The lens cap of a desk telescope is a plain push fit, and it needs something inside its skirt to grip. The skirt's bore is 60 mm. Measured from the cap's inner floor, the skirt is 7.9 mm deep. It goes over a polished brass lip 58.9 mm in diameter and 7.5 mm long, with a rounded front edge.

The cap weighs about 60 g and must stay on with the telescope pointing down, yet come off with one hand. It is taken off and put back daily, and must not scratch the lip or shed bright specks in front of the lens. Your piece stays in the cap for good. Indoor use; 300 a year.

Brass on polished brass would scratch, and a fit close enough to grip would be hard to pull off. A soft lining solves both. I use a strip of black felt, glued round the inside of the skirt.

The gap between skirt and lip is (60 − 58.9) / 2 = 0.55 mm. Felt 0.8 mm thick is squeezed by about a third, which gives a light, even grip on a cap that weighs only 0.6 N. The actual pull has to be tried by hand.

The strip is 6 mm wide, so it fits within the 7.9 mm skirt and stays back from its edge. It wraps 358°, which leaves a gap of about 1 mm between the ends; they never overlap into a thick spot. A straight strip is cut from sheet felt with little waste, where a flat ring could not line the skirt.

The part in OpenSCAD (millimetres):

```openscad
// Cap lining. The strip's edge at z = 0 lies 1.4 mm from the cap's inner floor.

$fn = 180;

CAP_BORE = 60;
CAP_FELT_W = 6;  // a felt strip in the skirt grips the lip
FELT_T = 0.8;
FELT_WRAP = 358;

d = CAP_BORE;
width = CAP_FELT_W;

module felt() {
    rotate_extrude(angle = FELT_WRAP)
        translate([d / 2 - FELT_T, 0])
            square([FELT_T, width]);
}

felt();
```
